- Four of these hold the front shell of a benchtop instrument to its chassis, two on the base plate and two on a deck 258 mm higher.
- Datum for each: the chassis plate's top, and the rear face of the shell's boss, which stands upright.
- Shell side: an M4 thread in the boss, 15 above the plate. Its screw is driven from behind.
- Chassis side: an M4 thread in the plate, 15 behind the boss face. Its screw is driven from above.
- The shell is a large casting, so the holes need some play to line it up.
- Worst load: a hand lifts the fully open door with 50 N, 311 mm in front of the boss faces. The lower two are pulled forwards with 50 x 311 / 258 / 2 = 30 N each.
- Hidden inside, dry. 4 x 300 = 1200 a year.

Two threads at right angles, each 15 mm from the corner, ask for a small angle. One shape serves all four places. I laser-cut it from 2 mm 5052-H32 aluminium, bend it once and tumble it. It is out of sight, so it gets no coat.

Both legs are 24 mm long and 20 mm wide. The pull of 30 N acts 15 mm above the plate and bends the corner with 30 x 15 / (20 x 2² / 6) = 34 MPa. The alloy yields near 190 MPa.

The holes are 5 mm for M4 screws. That lets each joint shift 0.5 mm any way before it is tightened, to take up errors of the cast shell.

The bend has 3 mm inside radius and ends 5 mm from the corner, so 7.6 mm screw heads lie flat. At 15 mm the driver for the upright's screw also passes above the head of the other one.

The model, in build123d:

```python
"""Shell bracket."""

from build123d import *

UP = (0, 0, 1)
RIGHT = (1, 0, 0)
FRONT = (0, -1, 0)
BACK = (0, 1, 0)
CUT = Mode.SUBTRACT


def at(x, y, z, way=UP, x_dir=None):
    return Location(Plane((x, y, z), x_dir or (BACK if way[0] else RIGHT), way))


def on(points, z, way=UP, frame=Location()):
    return [frame * at(x, y, z, way) for x, y in points]


SHEET = 2
BEND_R = 3
FLANGE = 24
ANGLE_HOLE = 15


def rod(d, z0, z1, places=((0, 0),), mode=Mode.ADD):
    with Locations(*places), Locations((0, 0, (z0 + z1) / 2)):
        Cylinder(d / 2, z1 - z0, mode=mode)


def holes(d, depth, places):
    rod(d, -depth, 0, places, CUT)


def folded(corners, width, t=SHEET, r=BEND_R, plane=Plane.YZ):
    """A sheet bent along a line that turns left at each corner; the line is its outside."""
    with BuildSketch(plane, mode=Mode.PRIVATE) as section:
        with BuildLine():
            outside = FilletPolyline(*corners, radius=r + t)
            offset(outside, t, side=Side.LEFT)
        make_face()
    extrude(section.sketch, width / 2, both=True)


width = 20
height = FLANGE
foot_holes = [(0, 0)]
d = 5
upright_holes = [at(0, 0, ANGLE_HOLE, FRONT)]
t = SHEET

with BuildPart() as bent:
    folded([(0, height), (0, 0), (FLANGE, 0)], width, t)
    holes(d, t, on([(x, ANGLE_HOLE) for x, _ in foot_holes], t) + list(upright_holes))

result = bent.part
```
